- Steadies the top of an upright electrical mounting plate inside a welded cabinet. The plate stands on its own foot; two of these keep it from rocking while the machine is rolled.
- Datum: the underside of a steel rail above, and the plate's front face.
- Rail: an M4 thread, 18 mm in front of the plate's face.
- Plate: an M4 nut fixed in it, 30 mm below the rail.
- The plate's top edge ends 6 mm under the rail. The rail's height may be a few millimetres out after welding.
- The plate weighs about 15 kg with its equipment. Allow 40 N on each piece, square to the plate.
- Dry cabinet; 120 a year.

The frame's scatter decides this piece. A fixed hole would either not line up or pull the plate crooked, so the upright leg has a slot of 5.5 x 13.5 mm, which gives the M4 screw 9.5 mm of height. The hole in the foot is 5.5 mm as well, for a little play sideways.

The rest is a simple angle, 24 mm wide, laser-cut from 2 mm sheet and bent once. The foot reaches 34 mm forward under the rail, and the upright hangs down 44 mm on the plate's face.

At 40 N the bend and the foot see 40 x 30 = 1,200 N mm. At the foot's hole, the weakest section, (24 - 5.5) x 2² / 6 = 12.3 mm³ makes that 97 MPa, which DX51D carries.

Galvanised sheet needs no coating afterwards in a dry cabinet.

The part in OpenSCAD (millimetres):

```openscad
// Backplate stay, drawn where it sits in the machine: the rail's underside is at z = 550, the plate's front face at x = 462, and x points forward from the plate.

$fn = 96;
eps = 0.01;

M5_CLEAR = 5.5;
DECK_T = 10;
DECK_Z = 632;
TUBE = 60;
PAD_T = 12;
HIGH_Z = DECK_Z - DECK_T - PAD_T - TUBE / 2;
PANEL_FOOT_X = 480;
BACKPLATE_X = 462;
BACKPLATE_T = 2;
BACKPLATE_FLANGE = 34;
STAY_W = 24;
STAY_Z = 520;
STAY_SLOT = 8;

high = HIGH_Z - TUBE / 2;
slot = M5_CLEAR;

function arc(centre, r, from, to, steps = $fn / 4) =
    [for (i = [0 : steps])
        let (a = from + (to - from) * i / steps)
        centre + r * [cos(a), sin(a)]];

// The bent sheet from the side, as (x, z). The bend has an inside radius of one thickness.
module profile() {
    inside = BACKPLATE_T;
    outside = inside + BACKPLATE_T;
    bend = [BACKPLATE_X + outside, high - outside];
    tip = BACKPLATE_X + BACKPLATE_FLANGE;
    foot = STAY_Z - 14;

    polygon(concat(
        [[tip, high]],
        arc(bend, outside, 90, 180),
        [[BACKPLATE_X, foot], [BACKPLATE_X + BACKPLATE_T, foot]],
        arc(bend, inside, 180, 90),
        [[tip, high - BACKPLATE_T]]
    ));
}

difference() {
    rotate([90, 0, 0])
        linear_extrude(STAY_W, center = true)
            profile();

    // Screw hole in the flange
    translate([PANEL_FOOT_X, 0, high - BACKPLATE_T - eps])
        cylinder(d = slot, h = BACKPLATE_T + 2 * eps);

    // Upright slot in the leg
    hull()
        for (side = [-1, 1])
            translate([BACKPLATE_X - eps, 0, STAY_Z + side * STAY_SLOT / 2])
                rotate([0, 90, 0])
                    cylinder(d = slot, h = BACKPLATE_T + 2 * eps);
}
```
